Gas burners draw air through slots in their mixing tube, and the fitter trims that air to get a clean blue flame. This piece does the trimming.

- The tube is 26 mm outside, with two opposite slots, each 20 mm long and 56° wide.
- The seat for the piece is 30 mm long, centred on the slots. It ends in a 26.7 mm bead on the open side and a 27.6 mm bead on the other.
- It must go on from the open end without tools.
- It turns by hand from both slots open to both shut, and keeps its setting without a fastener.
- The tube may reach 200 °C.
- 200,000 a year.

Holding a setting without a fastener means the piece must grip by itself at 200 °C, so it is a band of stainless spring steel 301, 0.4 mm thick. It is blanked with its window and curled on a multi-slide.

The band is 28 mm wide, leaving 2 mm of end play between the beads. It wraps 290° of the tube at 13 mm inside radius when fitted, and is to be curled tighter when free. It opens to ride over the low bead and then sits behind it.

One window, 20 mm by 56°, matches one slot. The band's own gap uncovers the other, so a second window isn't needed. A quarter turn brings solid band over both slots. The two ends run straight for their last 1 mm, so their edges do not dig into the tube.

The model, in OpenSCAD:

```openscad
// Air shutter. A springy band that grips the mixing tube and turns over its air slots.

$fn = 96;

MOUTH_D = 26;
AIR_SLOT = [20, 56];
SHUTTER_T = 0.4;
SHUTTER_W = 28;
SHUTTER_WRAP = 290;
SHUTTER_LEG = 1;
SHUTTER_R = MOUTH_D / 2;

ARC_STEP = 2.5; // degrees

outer_r = SHUTTER_R + SHUTTER_T;

// The band's upper end at a radius, carried on along the tangent by leg.
function band_end(radius, leg = 0) =
    let (a = SHUTTER_WRAP / 2)
    [radius * cos(a) - leg * sin(a), radius * sin(a) + leg * cos(a)];

// One face of the band, from its lower tip round +x to its upper tip.
function band_face(radius) =
    let (tip = band_end(radius, SHUTTER_LEG))
    [
        [tip.x, -tip.y],
        for (a = [-SHUTTER_WRAP / 2 : ARC_STEP : SHUTTER_WRAP / 2])
            radius * [cos(a), sin(a)],
        tip
    ];

function reversed(points) = [for (i = [len(points) - 1 : -1 : 0]) points[i]];

// A sector about z, toward +x.
module air_slot(reach) {
    y = reach * tan(AIR_SLOT[1] / 2);
    linear_extrude(height = AIR_SLOT[0], center = true)
        polygon([[0, 0], [reach, -y], [reach, y]]);
}

module shutter() {
    difference() {
        linear_extrude(height = SHUTTER_W, center = true)
            polygon(concat(band_face(SHUTTER_R), reversed(band_face(outer_r))));
        air_slot(MOUTH_D);
    }
}

shutter();
```
